A station's two hollow columns carry a row of long arms that is set in height. This part is a column's wall toward the arms.

Datum: the column's rear edge and the floor.
- It stands on a 10 mm pad. Cross beams meet it up to 520 mm forward and 1,778 mm high.
- A profile rail, 460 mm long, stands upright 315 mm from the rear, its middle at 1,535 mm. It has eight M5 screws at a pitch of 60 mm.
- The rail's two blocks, 200 mm apart, push fore and aft with about 4 kN each, in opposite directions.
- Gear racks of 18 x 18 mm reach into the column when the arms close: one 414 mm from the rear at a height of 928 mm, and one at 216 mm that moves between 1,342 and 1,492 mm.
- Four for each line, 40 a year.

The rail's forces run fore and aft, so a wall standing in that direction takes them in its own plane, where it is stiffest. I use one flat S235 plate, 8 mm thick, 520 mm deep and 1,768 mm high, and weld the beams and the column's other members to it.

Laser cutting makes the outline and both rack windows in one pass. Each window leaves 5 mm around its rack, enough for welded frames that aren't machined. The lower one is 28 mm square. The upper one is 178 mm high, because its rack moves up and down with the row.

The 8 mm thickness gives each M5 screw ten turns of thread, so the rail needs no nuts inside the closed column. All eight holes are tapped, as the rail is short and heavily loaded. Both windows are in every plate, and the same part serves left and right.

The model, in OpenSCAD:

```openscad
// Column inner.

$fn = 96;

CORNER = 5;
RAIL_PITCH = 60;
COLUMN_Y = 520;
COLUMN_H = 1778;
COLUMN_T = 8;
STATION_PAD_THICK = 10;
ROW_Z = [1000, 1420];  // the outer faces of the lower and the upper arms
ARM_DROP = 150;
ROW_Y = 315;
// module 2: 30, 60 and 90 teeth
PINION_R = 30;
PINION_W = 20;
PINION_TOP = -22;
RACK_W = 18;
RACK_T = 18;
RACK_PLAY = 0.2;
RACK_WINDOW = 28;
HEIGHT_RAIL_L = 460;
HEIGHT_RAIL_Z = 1535;

// Evenly spaced places along a length, about its middle.
function row(length, pitch, margin = 20) =
    let (count = floor((length - 2 * margin) / pitch) + 1)
    [for (k = [0 : count - 1]) (k - (count - 1) / 2) * pitch];

function rack_top(level) = PINION_TOP - (level - 1) * PINION_W - (PINION_W - RACK_T) / 2;

function rack_y(level, side) = ROW_Y + side * (level * PINION_R + RACK_PLAY + RACK_W / 2);

depth = RACK_T / 2 - rack_top(3);

// Lets the longest rack through; zs: the lowest and the highest place of its middle.
module rack_window(side, zs, radius = 2) {
    translate([rack_y(3, side) - RACK_WINDOW / 2, zs[0] - RACK_WINDOW / 2])
        offset(r = radius) offset(delta = -radius)
            square([RACK_WINDOW, zs[1] - zs[0] + RACK_WINDOW]);
}

// The plate's outline, with its two upper corners rounded.
module column_outline(radius = 2 * CORNER) {
    hull() {
        translate([0, STATION_PAD_THICK])
            square([COLUMN_Y, COLUMN_H - STATION_PAD_THICK - radius]);
        for (y = [radius, COLUMN_Y - radius])
            translate([y, COLUMN_H - radius])
                circle(r = radius);
    }
}

module plate() {
    rotate([90, 0, 90])
        linear_extrude(height = COLUMN_T, center = true)
            difference() {
                column_outline();
                rack_window(1, [ROW_Z[0] - depth, ROW_Z[0] - depth]);
                rack_window(-1, [ROW_Z[1] + depth - ARM_DROP, ROW_Z[1] + depth]);
                for (z = row(HEIGHT_RAIL_L, RAIL_PITCH))
                    translate([ROW_Y, HEIGHT_RAIL_Z + z])
                        circle(d = 5);
            }
}

plate();
```
